On the end of a robot's arm, a strong extension spring pulls a swinging prong back toward the middle. This part anchors the spring's fixed end to a cross bar.

- The bar is 25.4 mm square 6061 aluminium tube with 1.6 mm walls. The part sits on its flat outer face.
- The spring hooks on 33 mm ahead of the bar's middle line. Its hook is 3.2 mm wire in a loop 26 mm across, and slants as the prong swings.
- Greatest pull: 310 N, of which 306 N acts along the bar and 47 N square to that face, toward the bar.
- The joint must never work loose in matches.
- Needed: two a year.

The pull acts 20.3 mm beyond the bar's front face and almost square to the tab, so the tab works as a short cantilever on edge. With 4 x 16 mm of 6061-T6 the sideways pull gives 36 MPa and the smaller component about 22 MPa. Together that is just under 60 MPa, against about 115 MPa for this alloy beside a weld.

I weld it, since a screw in a 1.6 mm wall could work loose. The tab runs 21.4 mm back across the bar and stops 4 mm short of the rear edge, which leaves a ledge for the weld there.

It is a flat laser-cut strip with a round nose. The 6 mm hole gives the 3.2 mm wire room to slant and leaves 5 mm of metal round the front.

CAD program (FreeCAD, mm):

```python
"""Spring tab. Lies across a cross bar, short of its back edge by a weld's leg."""

import FreeCAD as App
import Part
from FreeCAD import Vector

TUBE = 25.4
TAB_AT, TAB_W, TAB_T, TAB_HOLE = (33, 107), 16, 4, 6  # TAB_AT: the hole, ahead of the bar's middle line and along the bar from its middle; only the first shapes the tab


def bores(shape, d, spots):
    """Round holes right through the flat piece that is being built."""
    for x, y in spots:
        shape = shape.cut(Part.makeCylinder(d / 2, TAB_T + 2, Vector(x, y, -1)))
    return shape


back = TAB_T - TUBE / 2
outline = Part.Wire([
    Part.makeLine(Vector(back, -TAB_W / 2, 0), Vector(TAB_AT[0], -TAB_W / 2, 0)),
    Part.Arc(
        Vector(TAB_AT[0], -TAB_W / 2, 0),
        Vector(TAB_AT[0] + TAB_W / 2, 0, 0),
        Vector(TAB_AT[0], TAB_W / 2, 0),
    ).toShape(),
    Part.makeLine(Vector(TAB_AT[0], TAB_W / 2, 0), Vector(back, TAB_W / 2, 0)),
    Part.makeLine(Vector(back, TAB_W / 2, 0), Vector(back, -TAB_W / 2, 0)),
])
tab = Part.Face(outline).extrude(Vector(0, 0, TAB_T))
tab = bores(tab, TAB_HOLE, [(TAB_AT[0], 0)])

result = tab
Part.show(result)
```
